For the lorry, we want a loose board on top of the engine, to carry a folded rain cover of up to 5 kg without pressing on single points of the tank. It is taken off before the engine is started.

Take the crankshaft's middle as origin, x to the right, y forward. Two flat tops lie at the same height: the fuel tank, x = -125 to 43 and y = -90 to 25, and the air cleaner and silencer cover, x = -34 to 117 and y = 70 to 187. Left of that, out to x = -142, the cover is flat only up to y = 97 and then slopes down. The filler cap, 70 mm across, stands up at (-40, -55) and must stay free. There are about 120 mm of air above. It gets wet and is thrown about. 100 a year.

Two level tops with a 45 mm gap between them are enough to carry a flat board, so it needs no feet. They don't hold it on the road: hard braking pushes it with about 0.8 of its weight, and wet wood on paint grips with only about 0.3. For the drive, a 25 mm strap with a cam buckle runs over rain cover and board and holds both down. Its hooks reach 10 mm into the open outer ends of the short square tubes in which the handlebars stand, at x = -215 and 215 and y = 134. Rain cover and board weigh 52 N, so the strap must press with about 90 N: 0.3 x (52 + 90) = 43 N of grip, against a push of 0.8 x 52 = 42 N. Pulled tight by hand, it gives more than that. I use 12 mm plywood. It is far stronger than 5 kg over that gap needs, but thinner board would warp when wet and split at the corners when dropped. It also doesn't scratch the tank as sheet metal would.

The board rests on the front strip of the tank and on the flat top of the cover ahead of it. Its rear edge slants past the filler cap and stays about 11 mm clear, so fuel can be checked with the board in place. On the right it goes from (40, -40) on the rear edge straight to the cover's corner at (117, 70), and from there forward along x = 117. Nothing would bear it further out: a board that ran on to x = 190 would have its rear right corner about 160 mm outside the line from the tank's top to the cover's corner, and a 5 kg rain cover would tip it as soon as its middle lay more than about 4 mm outside.

The outline is a plain polygon, routed from sheet. At about 0.3 kg, it is lifted off with one hand before starting.

The silencer is still hot when the machine has just been driven onto the lorry. It could scorch the board and melt the rain cover, right beside the petrol tank. So the board goes on only once the silencer has cooled, after about half an hour, and a notice painted on its top says so: "HOT SILENCER: WAIT 30 MINUTES BEFORE LAYING ON. TAKE OFF BEFORE STARTING."

CAD program (build123d, mm):

```python
"""Packing board. z = 0 is its underside, on the two flat tops; x = 0 is the crankshaft's middle, and y = 0 lies 30 mm ahead of it."""

import math
from build123d import *

def outline(*corners):
    """A polygon; a third number rounds that corner."""
    points, runs = [Vector(c[0], c[1]) for c in corners], []
    for k, corner in enumerate(corners):
        p = points[k]
        if len(corner) == 2 or not corner[2]:
            runs.append((p,))
            continue
        a, b = (points[k - 1] - p).normalized(), (points[(k + 1) % len(points)] - p).normalized()
        half = math.acos(a.dot(b)) / 2
        reach, crown = corner[2] / math.tan(half), corner[2] / math.sin(half) - corner[2]
        runs.append((p + a * reach, p + (a + b).normalized() * crown, p + b * reach))
    with BuildSketch(mode=Mode.PRIVATE) as sketch:
        with BuildLine():
            for before, run in zip(runs[-1:] + runs, runs):
                if (run[0] - before[-1]).length > 1e-6:
                    Line(before[-1], run[0])
                if len(run) == 3:
                    ThreePointArc(*run)
        make_face()
    return sketch.sketch


def plane(along, where):
    """Sketches are drawn in (y, z) across x, in (x, z) across y, and in (x, y) across z."""
    return {"x": Plane.YZ.offset(where), "y": Plane.XZ.offset(-where), "z": Plane.XY.offset(where)}[along]


def pad(sketch, start, end, along="z", mode=Mode.ADD):
    extrude(plane(along, min(start, end)) * sketch, abs(end - start), dir=tuple(int(along == a) for a in "xyz"), mode=mode)


with BuildPart() as piece:
    # Its right side keeps to what the two tops can bear; the notice about the hot silencer is painted on the upper face
    pad(outline((-115, -30), (-40, -35), (40, -70), (117, 40), (117, 160), (0, 160), (-115, 70)), 0, 12)

result = piece.part
```
